The body cover of our robot is a front and a back shell that meet along each side. Please design what closes and aligns that seam. The front shell stays put; the back one is pulled off straight backwards for service and must find its place again without tools.

Both shells are 3 mm thick, and their edges stand 1 mm apart. From the seam each wall leans 3° inward. The seam to be closed runs from 377 mm above the floor to a 25 mm shaft hole centred at 1,136. Above the hole the shells' edges run on over the shoulder to the neck; that stretch stays open. Near the top an arm swings past, 4 mm outside the shells.

There is no load beyond the shells' own spring and people leaning on them. Each robot needs two, so 400 a year.

The section is the same all the way up, so this is an extruded ABS profile sawn to 740 mm. It runs from 378 to 1,118 mm, ending 5.5 mm below the shaft hole.

The section is an H. Its web is 0.8 mm thick and stands in the 1 mm gap. One side is bonded on the front shell's edge; the back shell's edge slides into the other, with 0.1 mm of play on each face.

The outer lips reach 5 mm each way and are 1.2 mm thick. They stand 1.3 mm proud, which leaves 2.7 mm to the arm. The inner lips reach 9 mm. They follow the walls' 3° lean for 6 mm, then flare inward by 1.2 mm, so a slightly bowed edge is led in as the back is pushed home.

The part in FreeCAD (millimetres):

```python
"""Seam strip. Bonded on the edge of the torso's front; the back's edge slides into it. z = 0 is its lower end, 378 above the floor."""

import math
import FreeCAD as App
import Part
from FreeCAD import Vector

WALL, SEAM, DRAFT = 3, 1, 3  # large formed shells
SKIRT_TOP = 376
SHOULDER_Z = 1136
STRIP_Z, STRIP_LIPS, STRIP_T, STRIP_PLAY = (SKIRT_TOP + 2, SHOULDER_Z - 18), (5, 9), 1.2, 0.1  # the strip in each side seam; how far it laps outside and inside


def strip_section():
    """An H: x runs outward from the shells' outside at the seam. The inner lip follows their draft, and is flared to lead the edge in."""
    (outer, inner), t, root, web = STRIP_LIPS, STRIP_T, -WALL - STRIP_PLAY, SEAM / 2 - STRIP_PLAY
    knee = root - (inner - 3) * math.tan(math.radians(DRAFT))
    half = [(STRIP_PLAY + t, outer - 1), (STRIP_PLAY + t / 2, outer), (STRIP_PLAY, outer - 1), (STRIP_PLAY, web), (root, web), (knee, inner - 3), (knee - 1.2, inner), (knee - 1.2 - t, inner), (knee - t, inner - 3)]
    points = [Vector(x, y, 0) for x, y in half + [(x, -y) for x, y in half[::-1]]]
    return Part.Face(Part.makePolygon(points + points[:1]))


STRIP_L = STRIP_Z[1] - STRIP_Z[0]

section = strip_section()
result = section.extrude(Vector(0, 0, STRIP_L))
Part.show(result)
```
